Anglers flick this lever under a reel to let the crank run backwards. It pushes a pawl's leg aside. Origin: pivot axis; x sideways, z forward.

- Pivot: screw shoulder 3 mm across and 2.2 mm long, shared with a wave washer that needs 0.6 mm and presses with 30 N.
- It reaches forward through a slot in a flange at z 3.8 to 5.6. The slot runs from x −2.85 to 2.25, is 2.1 mm high, and its ends must stop the lever 18 degrees apart.
- Pawl leg: about 2.7 mm thick, centred at x 2.7, its end at z 6.9, running forward. Clear it in one position; push it at least 1 mm toward +x in the other.
- A sprung 2 mm ball in the body, 5.2 mm from the pivot on the −x side, must hold either position.
- Worked by a wet fingertip from behind the pivot.
- Yearly need: 100,000.

The slot is 2.1 mm high and the shoulder leaves 1.6 mm beside the washer, so the lever is a flat plate 1.6 mm thick. PA6-GF30 is stiff enough for the light push on the pawl, slides on the screw without grease, and moulds to shape in one shot.

The finger is 3.2 mm wide and 9.5 mm long. It leans 8 degrees away from the leg in the off position and 10 degrees toward it in the other. That leaves about 1 mm of gap when off and moves the leg about 1.5 mm when on. The finger's own sides meet the ends of the slot, so no separate stop is needed.

Two conical dimples, 1.5 mm across and 18 degrees apart, catch the ball. On the −x side the plate runs back into a tail, which ends 13.4 mm behind the pivot and has a shallow groove for the fingertip.

The model, in OpenSCAD:

```openscad
/*
Switch lever, in its off position. x is sideways as in the brief, but y points
forward (the brief's z); z runs from the washer's face, at 0, away from the body.
*/

$fn = 96;

SWITCH_LEAN = 8;
SWITCH_THROW = 18;
SWITCH_T = 1.6;
DETENT_R = 5.2;
DIMPLE_D = 1.5;

eps = 0.01;

function xy(c) = [c[0], c[1]];
function unit(v) = v / norm(v);

// Points of the arc of radius r that rounds corner c between its neighbours.
function arc(before, c, after, r) =
    let (
        a = unit(before - c),
        b = unit(after - c),
        half = acos(a * b) / 2,
        centre = c + unit(a + b) * r / sin(half),
        first = c + a * r / tan(half) - centre,
        start = atan2(first[1], first[0]),
        sweep = sign(cross(b, a)) * (180 - 2 * half),
        steps = ceil($fn * abs(sweep) / 360)
    )
    [for (i = [0:steps])
        centre + r * [cos(start + sweep * i / steps), sin(start + sweep * i / steps)]];

// A shape through corners [u, v] or [u, v, radius].
module outline(corners) {
    n = len(corners);
    polygon([
        for (i = [0:n - 1])
            let (c = corners[i])
            each len(c) < 3
                ? [c]
                : arc(xy(corners[(i + n - 1) % n]), xy(c), xy(corners[(i + 1) % n]), c[2])
    ]);
}

// A cone of diameter d at z = 0 that narrows upwards, with its foot sunk by eps.
module tapered(d, h, taper) {
    translate([0, 0, -eps])
        cylinder(h = h + eps, r1 = d / 2 + eps * tan(taper), r2 = d / 2 - h * tan(taper));
}

// finger that lifts the pawl
module finger() {
    rotate(SWITCH_LEAN)
        translate([-0.4, 9.5 / 2])
            square([3.2, 9.5], center = true);
}

module lever() {
    linear_extrude(SWITCH_T)
        difference() {
            union() {
                outline([
                    [0, 2.6],
                    [-10.6, 0.2, 3],
                    [-10.8, -13.4, 2.2],
                    [-6.6, -13.4, 2.2],
                    [-4.8, -8, 6],
                    [-5.2, -2.8, 1],
                    [0, -2.8]
                ]);
                circle(r = 3.3); // hub
                finger();
            }
            circle(r = 1.6); // bore
        }
}

module pocket() {
    translate([-7.9, -7.5, SWITCH_T])
        rotate(88)
            mirror([0, 0, 1])
                hull()
                    for (side = [-1, 1])
                        translate([side * (9.5 - 2.8) / 2, 0, 0])
                            tapered(2.8, 0.3, 30);
}

module boss() {
    translate([-5.1, -0.8, SWITCH_T])
        tapered(2.2, 0.4, 20);
}

// dimples for the ball
module dimples() {
    for (angle = [0, SWITCH_THROW])
        rotate(180 + angle)
            translate([DETENT_R, 0, 0])
                tapered(DIMPLE_D, 0.5, 40);
}

difference() {
    union() {
        lever();
        boss();
    }
    pocket();
    dimples();
}
```
